The last pinion of a robot finger's gearbox drives the output wheel and carries the wheel that drives it. Heights z run along its axis.
- It turns on a fixed, hardened pin of 1.99 mm.
- Output wheel: 38 teeth, module 0.4, 20°, profile shift -0.4, face z -0.6 to 3, centres 9.8 mm apart. Ratio 38:11.
- Driving wheel: z 3.2 to 5.6, bore 3.5 mm, a separate piece.
- Thrust faces of the housing: z -0.8 below and 5.8 above. Above, a neighbouring gear's pocket leaves a face of only 1.43 mm radius round the pin.
- The output gives 2 N m at most, for seconds, so this part carries about 0.6 N m.
- Greased, in a closed gearbox.
- 3,000 a year.

At the peak the teeth carry 2 N m / 7.6 mm = 263 N, so the steel is 16MnCr5, case-hardened. Eleven teeth of module 0.4 would be undercut, which a shift of +0.4 prevents. Their tips are shortened a little so that they don't harden to a knife edge.

The driving wheel stands right against the teeth, where a hob would run into it. Keeping it separate lets the hob pass. It is pressed on a seat ground to 3.518 mm, 0.018 mm over its bore. The seat is smaller than the tooth root, 3.72 mm, so the wheel stops against the pinion's end.

The bore is too small to grind. It is reamed to 2.03 mm and plugged during hardening. Pressing the wheel on closes it by about 0.01 mm, which leaves 0.03 mm of play on the pin. A collar of 2.7 mm diameter at the top stays inside the small thrust face. End play is 0.1 mm at each end.

CAD program (CadQuery, mm):

```python
"""Arbor 4. stock: what is left on journals or bore for finishing."""

from math import acos, cos, degrees, pi, radians, sin, tan
import cadquery as cq


def polar(radius, angle, centre=(0, 0)):
    return centre[0] + radius * cos(radians(angle)), centre[1] + radius * sin(radians(angle))


FRAME_DECK = -0.8
NECK_ROOF = 5.8
GEAR_BORE = {3: 2.02, 4: 2.03}  # pressing wheel 4 on takes 0.009, so both have 0.03 of play
STAGES = {1: (0.2, 9, 33, 3.4, 4.6), 2: (0.2, 10, 43, 7.85, 8.65), 3: (0.25, 10, 37, 5.85, 7.6), 4: (0.3, 14, 28, 3.2, 5.6), 5: (0.4, 11, 38, -0.6, 3)}
SHIFT, TIP_CUT = 0.4, 0.15  # in modules; the pinions' tips are shortened to leave a land of at least 0.4 modules, here 0.53
BACKLASH = 0.015
END_PLAY = 0.1
WHEEL_BORE, WHEEL_PRESS = 3.5, 0.018  # wheel 4 slips at 2 N m and carries 0.6
THRUST_COLLAR_D = 2.7  # the end of arbor 4, which the teeth of wheel 3 pass


def teeth(plane, module, count, shift):
    """Involute teeth of 20 degrees, the first on +X."""
    pitch_r, alpha = module * count / 2, radians(20)
    base, root, tip = pitch_r * cos(alpha), pitch_r + module * (shift - 1.25), tip_r(module, count, shift)
    involute = lambda a: tan(a) - a
    half = lambda r: degrees((module * (pi / 2 + 2 * shift * tan(alpha)) - BACKLASH) / (2 * pitch_r) + involute(alpha) - involute(acos(min(base / r, 1))))
    radii = (root, (max(root, base) + tip) / 2, tip)
    outline = plane.moveTo(*polar(root, -half(root)))
    for i in range(count):
        a = 360 * i / count
        rise, fall = ([polar(r, a + side * half(r)) for r in radii] for side in (-1, 1))
        if i:
            outline = outline.lineTo(*rise[0])
        outline = outline.threePointArc(rise[1], rise[2]).lineTo(*fall[2]).threePointArc(fall[1], fall[0])
    return outline.close()


def tip_r(module, count, shift):
    return module * (count / 2 + 1 + shift - (TIP_CUT if shift > 0 else 0))


k = 4
stock = 0

low, high = STAGES[k][3:]
floor, roof = FRAME_DECK + END_PLAY, NECK_ROOF - END_PLAY
module, count = STAGES[k + 1][:2]

result = (
    teeth(cq.Workplane("XY", origin=(0, 0, floor)), module, count, SHIFT)
    .extrude(low - floor)
    .faces(">Z").workplane(origin=(0, 0, 0))
    .circle((WHEEL_BORE + WHEEL_PRESS) / 2)
    .extrude(high - low)
    .faces(">Z").workplane(origin=(0, 0, 0))
    .circle(THRUST_COLLAR_D / 2)
    .extrude(roof - high)
    .faces(">Z").workplane(origin=(0, 0, 0))
    .hole(GEAR_BORE[k] - 2 * stock)
)
```
